A sensor probe slides out of its housing on a plastic ram. A motor pinion pushes it through this rack, which lies in a pocket in the ram's side.

What it must fit, measured from the front end of the pocket:
- pocket 170 mm long and 8.3 mm wide; its back wall lies 9 mm behind the pinion's pitch line, and screws can come through one of its long sides;
- pinion of 38 teeth, module 1, 7 mm wide, standing 12.3 mm from the pocket's end with the ram in and 162.3 mm with it out.

Loads and numbers:
- 47 N along the ram, 94 N at peak;
- slow, a few strokes a round, indoors;
- 60 a year.

The pinion travels 150 mm along the rack, and contact reaches nearly 3 mm past its centre line. Fifty-one teeth make 160.2 mm. Laid 6 mm into the pocket, they run 6.3 mm past one end position and 3.9 mm past the other.

The section is 10 x 8 mm. Its back bears on the pocket's wall, which takes the force that pushes the teeth apart, and the 8 mm width covers the pinion with half a millimetre to spare each side.

Three M3 threads go through the width at 15, 70 and 125 mm from the rack's front end, so the screws pull the rack against the side of the pocket. They sit 5 mm behind the pitch line, about midway between tooth roots and back, with over 2 mm of metal on either side.

At 94 N a tooth sees some 30 MPa, so 7075 flat bar is ample and keeps the moving mass low. It is sawn, milled with a module 1 rack cutter, drilled in a jig and hard anodised against wear.

CAD program (CadQuery, mm):

```python
"""Probe rack. Its pitch line lies on x, with a gap at each end. x counts from the rack's front end, 6 mm behind that of the pocket."""

import math
import cadquery as cq

BACKLASH = 0.08
HEAD_MODULE = 1
RACK_TEETH = 51
RACK_H = 10
RACK_W = 8
RACK_SCREWS = (15, 70, 125)
RACK_SCREW_Y = -5

pitch, slope = math.pi * HEAD_MODULE, math.tan(math.radians(20))
half = pitch / 4 - BACKLASH / 2
tooth = [(-half - 1.25 * slope, -1.25), (-half + slope, 1), (half - slope, 1), (half + 1.25 * slope, -1.25)]
teeth = [(pitch * (k + 0.5) + x, y) for k in range(RACK_TEETH) for x, y in tooth]

rack = (
    cq.Workplane("XY")
    .polyline([(0, 1 - RACK_H), (0, -1.25), *teeth, (pitch * RACK_TEETH, -1.25), (pitch * RACK_TEETH, 1 - RACK_H)])
    .close()
    .extrude(RACK_W)
    .cut(
        cq.Workplane("XY")
        .pushPoints([(x, RACK_SCREW_Y) for x in RACK_SCREWS])
        .circle(3 / 2)
        .extrude(RACK_W)
    )
)

result = rack
```
